A robot's vacuum blower rides on its rear link, which tilts from -46° to +95° and is swung sideways at up to about 1 g. Positions are (rearward, up the link) from the link's lower pivot. The link has four M16 bosses with level faces at (136, 720), (192, 720), (158, 865) and (136, 965). The 65 kg blower takes four M12 at 270 and 430 rearward, 900 and 1,070 up; its axis stands 245 out from the boss faces, and its drum is 420 across, centred 350 rearward. A valve bracket needs two M8 holes at (504, 1,140) and (560, 1,140); valve and filter add 12 kg. A hose support needs two M8 threads at (42, 1,150) and (42, 1,205), 277 out. A cable clip needs an M6 thread at (170, 1,195). 600 a year.

The blower hangs behind the bosses, so the plate works as a bracket in bending. Sideways, 77 kg at 1 g is 755 N; about 0.2 m behind the bolts that makes 150 N m. Over the 245 mm between the bolts, 12 mm plate sees 26 MPa. The blower's weight, 245 out from the bosses, adds a moment of similar size. I therefore choose 12 mm S235, laser-cut and folded, and leave its natural frequency to be tested.

One piece serves all the neighbours. A back plate 490 × 540 lies on the bosses. At its front edge it turns out by 265, passing 38 clear of the drum, then turns forward into a 68 mm flange whose outer face is 277 out, for the hose support.

Three windows take out weight away from the bolts. Holes are drilled after folding, so bending errors do not shift them.

The part in CadQuery (millimetres):

```python
"""Blower carrier. Its origin lies on the plane of the boss faces, 580 rearward and 960 up the link from the lower pivot; X runs forward, Y down the link, Z out from the bosses."""

import cadquery as cq

BROKEN = 0.25
CLEARANCE = {3: 3.4, 4: 4.5, 5: 5.5, 6: 6.6, 8: 9, 10: 11, 12: 13.5, 16: 17.5, 20: 22}

CARRIER_W, CARRIER_THICK = 200, 12  # from the robot's middle plane to the boss faces, as MAST_W is to the flange's inner face; the plate's thickness
CARRIER_BOLTS = [(720, -136), (720, -192), (865, -158), (965, -136)]
INNER_R = 20  # inside radius of the bends
OUTER_R = INNER_R + CARRIER_THICK

CARRIER_REAR, CARRIER_FRONT, CARRIER_LOW, CARRIER_TOP, MAST_W = 580, 90, 690, 1230, 465
CARRIER_MIDDLE = (CARRIER_LOW + CARRIER_TOP) / 2
BLOWER_BOLTS = [(x, z) for x in (270, 430) for z in (900, 1070)]
VALVE_X = 532
STAY_Z = (1120, 1215)
MAST_X = 42
MAST_BOLTS = (1150, 1205)
on_carrier = lambda x, z: (CARRIER_REAR - x, CARRIER_MIDDLE - z)
CARRIER_RUN, CARRIER_RISE = CARRIER_REAR - CARRIER_FRONT, MAST_W - CARRIER_W
CARRIER_LONG, CARRIER_WIDE = CARRIER_RUN + 68, CARRIER_TOP - CARRIER_LOW
STAY_BOLTS = [(20, y) for y in (-28, 28)]
CARRIER_STAY_BOLTS = [on_carrier(VALVE_X + y, STAY_Z[0] + x) for x, y in STAY_BOLTS]
CARRIER_CLIP = on_carrier(170, 1195)

# The bent sheet, drawn from the side
carrier = (
    cq.Workplane("XZ")
    .moveTo(0, 0)
    .lineTo(CARRIER_RUN - OUTER_R, 0)
    .tangentArcPoint((CARRIER_RUN, OUTER_R), relative=False)
    .lineTo(CARRIER_RUN, CARRIER_RISE - INNER_R)
    .tangentArcPoint((CARRIER_RUN + INNER_R, CARRIER_RISE), relative=False)
    .lineTo(CARRIER_LONG, CARRIER_RISE)
    .lineTo(CARRIER_LONG, CARRIER_RISE + CARRIER_THICK)
    .lineTo(CARRIER_RUN + INNER_R, CARRIER_RISE + CARRIER_THICK)
    .tangentArcPoint((CARRIER_RUN - CARRIER_THICK, CARRIER_RISE - INNER_R), relative=False)
    .lineTo(CARRIER_RUN - CARRIER_THICK, OUTER_R)
    .tangentArcPoint((CARRIER_RUN - OUTER_R, CARRIER_THICK), relative=False)
    .lineTo(0, CARRIER_THICK)
    .close()
    .extrude(CARRIER_WIDE / 2, both=True)
)

# Windows: two in the plate, one in the riser
for centre, long, wide in ((on_carrier(505, 900), 80, 350), (on_carrier(370, 778), 160, 96)):
    window = cq.Workplane("XY", origin=(*centre, 0)).box(long, wide, 3 * CARRIER_THICK).edges("|Z").fillet(20)
    carrier = carrier.cut(window)
riser_window = (
    cq.Workplane("XY", origin=(CARRIER_RUN - CARRIER_THICK / 2, CARRIER_MIDDLE - 930, CARRIER_RISE / 2 + 8))
    .box(3 * CARRIER_THICK, 398, 164)
    .edges("|X")
    .fillet(24)
)
carrier = carrier.cut(riser_window)


def is_square(edge):
    """Whether two faces meet steeply at the edge: not a bend line, nor a line in a window's rounded corner."""
    at_end = not 1 < edge.Center().x < CARRIER_LONG - 1
    return at_end or round(edge.Length(), 3) not in (CARRIER_THICK, CARRIER_WIDE)


carrier = carrier.edges().filter(is_square).chamfer(BROKEN)

# Clearance holes, then the threads M6 and M8 at their full size
CARRIER_HOLES = [
    ([on_carrier(-y, z) for z, y in CARRIER_BOLTS], CLEARANCE[16]),
    ([on_carrier(x, z) for x, z in BLOWER_BOLTS], CLEARANCE[12]),
    (CARRIER_STAY_BOLTS, CLEARANCE[8]),
    ([CARRIER_CLIP], 6),
    ([(CARRIER_REAR - MAST_X, CARRIER_MIDDLE - z) for z in MAST_BOLTS], 8),
]
for points, d in CARRIER_HOLES:
    drills = cq.Workplane("XY", origin=(0, 0, -1)).pushPoints(points).circle(d / 2).extrude(CARRIER_RISE + CARRIER_THICK + 2)
    carrier = carrier.cut(drills)

result = carrier
```
